- Clamps the front bearings of a 10,000 rpm milling spindle, through a ring whose face lies 20 mm behind the nut's front face (the datum). The shaft thread is M48 x 1.5.
- Two drive keys sit opposite each other in the shaft's nose. Their feet lie on the datum face, and each takes one M5 screw through a slot centred on a 57 mm circle. The slot lets the screw sit anywhere within 8 mm along the circle.
- The shaft fixes the keys' angle. The nut stops wherever its tightening torque is reached, and the keys must then hold it there.
- A fixed cover with a 67 mm bore surrounds the nut. Seal air blows out between them, so the gap should be small, but they must never touch.
- The spindle's balance must be trimmed from the front.
- 300 a year.

The nut's final angle is unknown, so it needs a thread for the key screws everywhere. Twenty-four M5 holes on the 57 mm circle are π × 57 / 24 = 7.5 mm apart. The slots allow 8 mm, so each key always finds a hole, and an even count puts another exactly opposite. The free holes take set screws for balancing.

The outside is 66.5 mm, which leaves a 0.25 mm air gap in the cover. That puts about 2 mm of metal on either side of the holes. They are drilled 13 mm deep in the 20 mm length, so the clamping face stays whole.

The face must run square to the thread or it would bend the shaft. Both are turned in one chucking from 42CrMo4, and the face is then ground on a threaded arbor.

CAD program (build123d, mm):

```python
"""Nose nut."""

from collections import namedtuple
from math import radians, tan
from build123d import *

Holes = namedtuple("Holes", "places d depth thread thread_depth sink point", defaults=(0, 0, 0, 118))
PITCH = {3: 0.5, 4: 0.7, 5: 0.8, 6: 1, 10: 1, 76: 1}  # by thread size; this nut's holes are M5
EDGE = 0.5
GAP = 0.5  # between nut and cover, on the diameter


def spaced(count, start=0):
    return [start + 360 * i / count for i in range(count)]


def on_front(circle, z, angles):
    return [Rot(Z=a) * Pos(circle / 2, 0, z) * Rot(X=180) for a in angles]


def tapped(places, size, thread_depth, depth):
    return Holes(places, size - PITCH[size], depth, size, thread_depth, size + PITCH[size])


COVER_BORE = 67
NOSE_NUT_D, BALANCE_CIRCLE = COVER_BORE - GAP, 57
NOSE_THREAD, NOSE_NUT_L = 48, 20
BALANCE_TAPS = tapped(on_front(BALANCE_CIRCLE, 0, spaced(24)), 5, 10, 13)


def sleeve(d, z0, z1, edge=EDGE):
    return [(d, z0, edge), (d, z1, edge)]


NOSE_NUT = sleeve(NOSE_NUT_D, 0, NOSE_NUT_L), sleeve(NOSE_THREAD, 0, NOSE_NUT_L)


def half_section(outside, inside):
    corners = [*outside, *reversed(inside)]
    with BuildSketch(Plane.XZ) as sketch:
        Polygon(*[(d / 2, z) for d, z, *_ in corners], align=None)
        for d, z, *edge in corners:
            if edge:
                chamfer(sketch.vertices().sort_by_distance((d / 2, z))[0], edge[0])
    return sketch.sketch


def solid_section(*outside):
    return half_section(outside, [(0, z) for d, z, *_ in (outside[0], outside[-1]) if d])


def point_length(holes):
    return holes.d / 2 * tan(radians(90 - holes.point / 2))


def cut_holes(*patterns):
    for holes in patterns:
        mouth = holes.thread or holes.d
        outline = [(0, -holes.depth - point_length(holes)), (holes.d, -holes.depth)]
        if holes.thread:
            outline += [(holes.d, -holes.thread_depth), (mouth, -holes.thread_depth)]
        if holes.sink:
            outline += [(mouth, (mouth - holes.sink) / 2)]
        drill = revolve(solid_section(*outline, (holes.sink or mouth, 0), (holes.sink or mouth, 1)), Axis.Z, mode=Mode.PRIVATE)
        with Locations(*holes.places):
            add(drill, mode=Mode.SUBTRACT)


with BuildPart() as nut:
    revolve(half_section(*NOSE_NUT), Axis.Z)
    cut_holes(BALANCE_TAPS)

result = nut.part
```
